- A cordless remote stands on its dock and charges through this contact in its underside.
- Datum: the remote's underside, with the axis square to it.
- Remote's wall: plastic, 3.1 mm thick, with a 10.2 mm hole countersunk at 90° to 12.5 mm.
- Dock pin: 6 mm across. Its end is a 4 mm flat with a taper 1.5 mm long. The end stands 17.7 mm inside the datum when the remote is seated, and must carry the remote there.
- A second contact lies 24 mm away, with the same space around it.
- Inside: room for 25 mm of depth; a wire is soldered on.
- Load: 1.5 N of weight, and finger pushes on the remote.
- Current: 0.5 A at 5 V.
- Environment: ethanol wipes, frequent docking.
- Quantity: 800 a year.

Conductivity, solderability and a deep accurate bore point to turned brass.

The bore is 6.3 mm, 0.15 mm a side over the pin, with a 0.35 mm chamfer at its mouth. Its bottom is the cone that the drill leaves. The edge of the pin's 4 mm end lands on that cone 17.7 mm in, which centres the pin and sets the remote's height without another stop.

The outside carries an M10 × 1 thread for a thin nut. The fine pitch leaves more than 1 mm of brass between thread root and bore. A countersunk head, 12.5 mm across, fills the wall's countersink, so nothing stands out of the underside. The body is 20.5 mm long. That closes the bore with 1.6 mm of metal at its deepest point and gives a flat end for the solder joint.

The part in CadQuery (millimetres):

```python
"""Dock socket."""

import cadquery as cq

DOCK_D = 6


def spun(profile):
    """A closed profile of (r, z), revolved about z."""
    return cq.Workplane("XZ").polyline(profile).close().revolve(360, (0, 0, 0), (0, 1, 0))


SOCKET_END = 20.5


def dock_socket(d):
    r = d / 2 + 0.15
    return [(r + 0.35, 0), (6.25, 0), (5, 1.25), (5, SOCKET_END - 0.7), (4.3, SOCKET_END), (0, SOCKET_END), (0, 17 + 0.6 * r), (r, 17), (r, 0.35)]


profile = dock_socket(DOCK_D)

result = spun(profile)
```
